- Purpose: let a toy's boot roll forward (toward -y) and not back.
- Datum: a fixed 2 mm pin along x at y = z = 0, with x = 0 in the middle of the boot. Walls stand at x = ±6.15.
- The roller's axis lies at y = -8.5, z = -6. Its tyre is 11 mm across and fills x = -3 to 3.
- Beside the tyre, from x = 3 to 5.4, the roller has ten ratchet teeth, 3.6 mm in radius at the root and 4.4 mm at the tip. Their steep faces stop at the top of the roller.
- A 2 mm peg at y = -6, z = 2.2, from x = 3.6 outward, limits the lift.
- Worst push: 18 N backward at the tyre, so 25 N at a tooth.
- There is dust from the floor, and no one can reach the place after assembly.
- Needed: 200,000 a year.

A part that nobody can reach should have no spring to lose or tire. The pawl simply falls into the teeth by its own weight, so it must turn easily. It is moulded in acetal, with a bore of 2.2 mm on the 2 mm pin.

The arm points forward and down from the pin to the top of the ratchet. Rolling forward, the teeth lift it. Rolling back, a steep face pushes it toward the pin, so it works as a strut. Its tip is 2.1 mm wide and meets a tooth 0.8 mm high, where 25 N makes 15 MPa.

The arm sits from x = 3.3 to 5.4, clear of the tyre by 0.3 mm. Such a narrow arm would skew on its pin, so its hub runs the full 12 mm between the walls. At 4.3 mm across, the hub passes 2.8 mm above the tyre.

CAD program (build123d, mm):

```python
"""Pawl. Its weight drops it into the front roller's ratchet, so that the boot rolls forward only"""

import math
from build123d import *

PIN_RUN = 2.2
ROLLERS_Y = (-15, 17.5)
ROLLER_R = 5.5
ROLLER_HALF = 6
TYRE_HALF = 3
RATCHET_ROOT = 3.6
RATCHET_END = 5.4
PAWL_AT, PAWL_X, PAWL_HUB = (-6.5, 11.5), TYRE_HALF + 0.3, 4.3
X, Y, Z = Vector(1, 0, 0), Vector(0, 1, 0), Vector(0, 0, 1)


def sin(degrees):
    return math.sin(math.radians(degrees))


def cos(degrees):
    return math.cos(math.radians(degrees))


def clockwise(points):
    return sum(a[0] * b[1] - b[0] * a[1] for a, b in zip(points, [*points[1:], points[0]])) < 0


def outline(points, radius=0):
    """A face on XY. Corners are rounded by their third number, or else by radius."""
    points, corners = points[::-1] if clockwise(points) else points, []
    for k, p in enumerate(points):
        here, r = Vector(*p[:2]), p[2] if len(p) > 2 else radius
        u, v = (Vector(*q[:2]) - here for q in (points[k - 1], points[(k + 1) % len(points)]))
        half = u.get_angle(v) / 2
        reach = min(r * cos(half) / sin(half), 0.49 * u.length, 0.49 * v.length)
        u, v = u.normalized(), v.normalized()
        corners.append((here + u * reach, here + (u + v).normalized() * (reach * (1 - sin(half)) / cos(half)), here + v * reach) if reach > 0.01 else (here,))
    edges = []
    for this, following in zip(corners, corners[1:] + corners[:1]):
        edges += [Edge.make_three_point_arc(*this)] if len(this) > 1 else []
        edges.append(Edge.make_line(this[-1], following[0]))
    return Face(Wire(edges))


def prism(axis, points, start, end, radius=0, draft=0):
    """An outline drawn at start and extruded to end, narrowing by draft. Along X it is (y, z), along Y (x, z), along Z (x, y)."""
    u, v = (Y, Z) if axis == X else (X, Z) if axis == Y else (X, Y)
    plane = Plane(axis * start, x_dir=u, z_dir=axis * math.copysign(1, end - start))
    face, way = outline([(p[0], p[1] * plane.y_dir.dot(v), *p[2:]) for p in points], radius), Z * abs(end - start)
    return (Solid.extrude_taper(face, way, draft) if draft else Solid.extrude(face, way)).moved(plane.location)


def rod(axis, at, d, start, end, draft=0):
    """A round body of diameter d at start, narrowing by draft toward end."""
    u, v = (Y, Z) if axis == X else (X, Z) if axis == Y else (X, Y)
    plane, long = Plane(u * at[0] + v * at[1] + axis * start, x_dir=v if axis != Z else u, z_dir=axis * math.copysign(1, end - start)), abs(end - start)
    return Solid.make_cone(d / 2, d / 2 - long * math.tan(math.radians(draft)), long, plane) if draft else Solid.make_cylinder(d / 2, long, plane)


y, z = ROLLERS_Y[0] - PAWL_AT[0], ROLLER_R - PAWL_AT[1] + RATCHET_ROOT
with BuildPart() as pawl:
    add(prism(X, ((y - 0.15, z + 0.01), (y + 2.3, z + 0.7), (0, -1.2), (0, 1.2), (y - 0.3, z + 1.3, 0.3)), PAWL_X, RATCHET_END))
    add([rod(X, (0, 0), PAWL_HUB, PAWL_X, end, 0.6) for end in (ROLLER_HALF, -ROLLER_HALF)])
    add(rod(X, (0, 0), PIN_RUN, -10, 10), mode=Mode.SUBTRACT)

result = pawl.part
```
